Design the panel that closes the back of a bench instrument's electronics bay. The bay holds a mains supply and a circuit board, and a fan high on its right wall moves up to 64 m³/h. This panel must give that air its other way through.

Datum: machine's middle for x, bench for z, seen from the front.
1. It bears on two uprights, x ±283 to ±303, with M4 threads at (±293, 135) and (±293, 365).
2. A beam overhangs the panel from z 400 upward. The bay's floor is at z 70.
3. The board spans x −195 to −65, the supply x 7 to 233, both on the floor. The fan's centre is at z 280.
4. No finger may get in; air speed through the openings stays under 3 m/s.
5. Laboratory air, ethanol wiping, 200 panels a year.

Air should cross the board and the supply on its way to or from the fan, so the openings lie low and toward the left, away from it. I cut 24 upright slots, 60 x 5 mm at 12 mm pitch, centred at x −60, z 150. They open 24 × 294.6 = 7,070 mm². At 64 m³/h the air passes at 0.0178 / 0.00707 = 2.5 m/s. A finger can't enter a 5 mm slot.

The panel is 606 mm wide and covers both uprights to their outer edges. It runs from the floor's level at z 70 to z 399, which leaves 1 mm under the beam. Four 4.5 mm holes meet the uprights' threads.

One flat piece of 1.5 mm DC01 steel is enough. The laser cuts outline, holes and slots in one go, with no tool for the vents, and powder coating protects it.

The coating insulates the panel from its screws and the uprights, so without an earth point a mains wire that comes loose in the bay could make it live. An M4 x 12 weld stud therefore stands on its inner face at x −240, z 100, to the left of the vents and the board. It is welded on before coating and masked from the powder. A nut and a serrated washer hold a green-and-yellow lead of 1.5 mm² on it, which runs to the bay's protective earth and is long enough to lay the panel aside. I ask the bay's designer for a place for the lead's M4 ring terminal there.

The model, in CadQuery:

```python
"""Back cover."""

import cadquery as cq

SHEET = 1.5  # the panel's thickness
BAY_FLOOR = 70
STUD_AT, STUD_D, STUD_L = (-240, 100), 4, 12  # M4 weld stud for the earth lead, masked from the powder
UPRIGHT_X, UPRIGHT_Y, UPRIGHT_TOP = (283, 303), (272, 404), 400
CLEARANCE = {2.9: 3.4, 3: 3.4, 3.5: 4, 4: 4.5, 4.2: 4.8, 5: 5.5, 6: 6.6}

BACK_SCREWS = [(side * sum(UPRIGHT_X) / 2, z) for side in (1, -1) for z in (135, 365)]

inner = cq.Workplane("XZ", origin=(0, UPRIGHT_Y[1], 0))

cover = (
    inner.center(0, (BAY_FLOOR + UPRIGHT_TOP - 1) / 2)
    .rect(2 * UPRIGHT_X[1], UPRIGHT_TOP - 1 - BAY_FLOOR)
    .extrude(-SHEET)
    .edges("|Y")
    .fillet(3)
)

vents = inner.center(-60, 150).rarray(12, 1, 24, 1).slot2D(60, 5, 90).extrude(-SHEET)
cover = cover.cut(vents)

screw_holes = inner.pushPoints(BACK_SCREWS).circle(CLEARANCE[4] / 2).extrude(-SHEET)
cover = cover.cut(screw_holes)

stud = inner.moveTo(*STUD_AT).circle(STUD_D / 2).extrude(STUD_L)  # stands on the inner face, into the bay
cover = cover.union(stud)

result = cover
```
